A drawer runner in a console table has to be held between a front and a back leg, both 12 mm square steel, 331 mm apart. The runner's mounting face is flush with the legs' inner faces. Three M4 x 8 screws hold it, in one level line: one midway between the legs and one 128 mm to each side. They pass through 1.5 mm of runner and a 1.6 mm washer. A thin cover outside has flanges that reach 6 mm in from the legs' outer faces and must stay free. If a child leans on the open drawer, the runner can bring 330 N, acting 400 mm ahead of the middle screw and 33 mm inboard of the mounting face. Two go into each table, so 1,000 a year.

There are 6 mm between the mounting face and the cover's flanges. A 30 x 5 flat bar in S235 fits and leaves 1 mm free. The screws reach 4.9 mm into it, so they use nearly its whole thickness without touching the cover.

With the child's load, the front screw carries 330/3 + 330 × 400 × 128 / (2 × 128²) = 626 N. It sits 37.5 mm from the leg, so the bar bends with 23.5 N m at most, or 31 MPa. The load's 33 mm offset also twists it: even if one end takes everything, the shear is about 50 MPa.

The bar is sawn to 331 mm, and its three M4 holes are drilled and tapped before it is welded to the legs. The end holes are far enough from the seams to stay clean. The threads are masked for powder coating.

CAD program (CadQuery, mm):

```python
"""Runner carrier."""

import cadquery as cq

DEPTH = 355
BAR, BAR_R = 12, 1                      # the legs' square bar; the carrier's long edges have the same radius
CARRIER_H, CARRIER_T = 30, 5
SCREW_D = 4
MOUNT_PITCH = 128
INNER_D = DEPTH - 2 * BAR
MOUNT_XS = (-MOUNT_PITCH, 0, MOUNT_PITCH)


def bar(width, height, length):
    """A sawn length of bar, along z from 0."""
    return (
        cq.Workplane("XY")
        .box(width, height, length, centered=(True, True, False))
        .edges("|Z")
        .fillet(BAR_R)
    )


carrier = (
    bar(CARRIER_H, CARRIER_T, INNER_D)
    .copyWorkplane(cq.Workplane("XZ", origin=(0, -CARRIER_T / 2, 0)))
    .pushPoints([(0, INNER_D / 2 + x) for x in MOUNT_XS])
    .hole(SCREW_D)
)

result = carrier
```
